A small electric motor stands upright in a toy aircraft's arm and needs a cap that keeps it down, hides its leads and lets out about 0.7 W of heat in hover, 2.4 W at full power. From the centre of the arm's spigot, with z = 0 on the deck around it, the spigot is 11.85 mm across and 3 mm high, with windows from y = ±5.2 outward, 2.3 mm wide, that end at z = 2.1; the deck's pocket is 14.7 mm across. The 8 mm motor stands 1.05 mm off centre in x and ends at z = 7.5, its leads loop up to z = 10.2, and blades pass at z = 17; if the motor rises by more than 0.9 mm its pinion begins to leave the gear. It goes on by hand without tools, 400,000 times a year.

Fitting by hand suggests a push fit with a click. The cap's bore is 11.8 mm, 0.05 mm under the spigot, and two pips that stand in by 0.2 mm snap into the windows. ABS has the spring for that, and injection moulding forms the pips on a core that the cap can be pushed off.

Four ribs inside end 0.3 mm above the motor, so it can't climb out of mesh, yet the leads pass between them.

Heat leaves through six slits, about 1.5 mm wide, that run from the crown's edge down the side. Because they cut the corner, the mould's two halves meet in them and no slides are needed. The cap is 13.8 mm across with 1.0 mm walls and stands 11.5 mm high. A bead round the foot stiffens the rim, and a dimple in the crown sinks the gate's mark.

The part in FreeCAD (millimetres):

```python
"""Motor cap, centred on the spigot. The deck, z = 0 in the brief, lies at z = 19.5 here."""

import math
import FreeCAD as App
import Part
from FreeCAD import Vector

DRAFT, RIB_DRAFT = 2, 0.7
ARM_WALL = 1.0
ARM_TOP = 19.5
CAP_D = 13.8
CAP_TOP = 31
CAP_SPIGOT_H = 3
CAP_BEAD_D, CAP_BEAD_H = 14.4, 0.9
CAP_VENTS, CAP_VENT_W, CAP_VENT_R, CAP_VENT_Z = 6, 1.4, 4.3, 24  # slits from the crown's edge down the side
PIP_R, PIP_H, PIP_Z = 1.5, 0.2, 20.9  # the cap's two pips click into windows of its spigot
MOTOR_L = 16.5
MOTOR_Z = 10.5

AXIS = Vector(0, 0, 1)


def tan(degrees):
    return math.tan(math.radians(degrees))


def pin(d, z0, z1, draft=RIB_DRAFT):
    """A round post or core of diameter d at z0 that narrows up to z1."""
    return Part.makeCone(d / 2, d / 2 - (z1 - z0) * tan(draft), z1 - z0, Vector(0, 0, z0))


def rib(x0, x1, y0, y1, z0, z1, draft=RIB_DRAFT):
    """A block over this rectangle at z0 that narrows toward z1."""
    def outline(z, inset):
        a, b, c, d = x0 + inset, x1 - inset, y0 + inset, y1 - inset
        return Part.makePolygon([Vector(a, c, z), Vector(b, c, z), Vector(b, d, z), Vector(a, d, z), Vector(a, c, z)])

    return Part.makeLoft([outline(z0, 0), outline(z1, abs(z1 - z0) * tan(draft))], True, True)


def round_top(shape, radius):
    """Fillet the edge around the flat top."""
    top = shape.BoundBox.ZMax
    return shape.makeFillet(radius, [e for e in shape.Edges if abs(e.CenterOfMass.z - top) < 0.01])


def cap_skin(inset=0.0):
    r, low, waist = CAP_D / 2 - inset, ARM_TOP - bool(inset), ARM_TOP + CAP_SPIGOT_H
    at = lambda z: r - (z - ARM_TOP) * tan(RIB_DRAFT)
    spigot = Part.makeCone(at(low), at(waist), waist - low, Vector(0, 0, low))
    crown = Part.makeCone(at(waist), r - 0.45, CAP_TOP - inset - waist, Vector(0, 0, waist))
    return spigot.fuse(round_top(crown, 2.2 - inset)).removeSplitter()


def cap_vents():
    slit = rib(CAP_VENT_R - 0.15, CAP_D, -CAP_VENT_W / 2 - 0.1, CAP_VENT_W / 2 + 0.1, CAP_TOP + 0.5, CAP_VENT_Z, 1)
    return [slit.rotated(Vector(), AXIS, (k + 0.5) * 360 / CAP_VENTS) for k in range(CAP_VENTS)]


inside = []
for angle in (60, 120, 240, 300):  # these keep the motor from creeping out of mesh
    stop = rib(2.9, 6, -0.55, 0.55, CAP_TOP - 0.5, MOTOR_Z + MOTOR_L + 0.3)
    inside.append(stop.rotated(Vector(), AXIS, angle))
pip_y = CAP_D / 2 - ARM_WALL - PIP_H + PIP_R
for y in (pip_y, -pip_y):
    inside.append(Part.makeSphere(PIP_R, Vector(0, y, PIP_Z)))
limit = cap_skin(ARM_WALL / 2)
inside = [shape.common(limit) for shape in inside]

cap = round_top(pin(CAP_BEAD_D, ARM_TOP, ARM_TOP + CAP_BEAD_H, draft=DRAFT), CAP_BEAD_H / 2)
cap = cap.fuse(cap_skin()).removeSplitter()
cap = cap.cut(cap_skin(ARM_WALL))
for vent in cap_vents():
    cap = cap.cut(vent)
cap = cap.multiFuse(inside).removeSplitter()
cap = cap.cut(pin(CAP_D - 2 * ARM_WALL + 0.4, ARM_TOP, ARM_TOP + 0.4, draft=30))
cap = cap.cut(Part.makeSphere(1.5, Vector(0, 0, CAP_TOP + 1.3)))  # dimple, in which the gate lies

result = cap.removeSplitter()
Part.show(result)
```
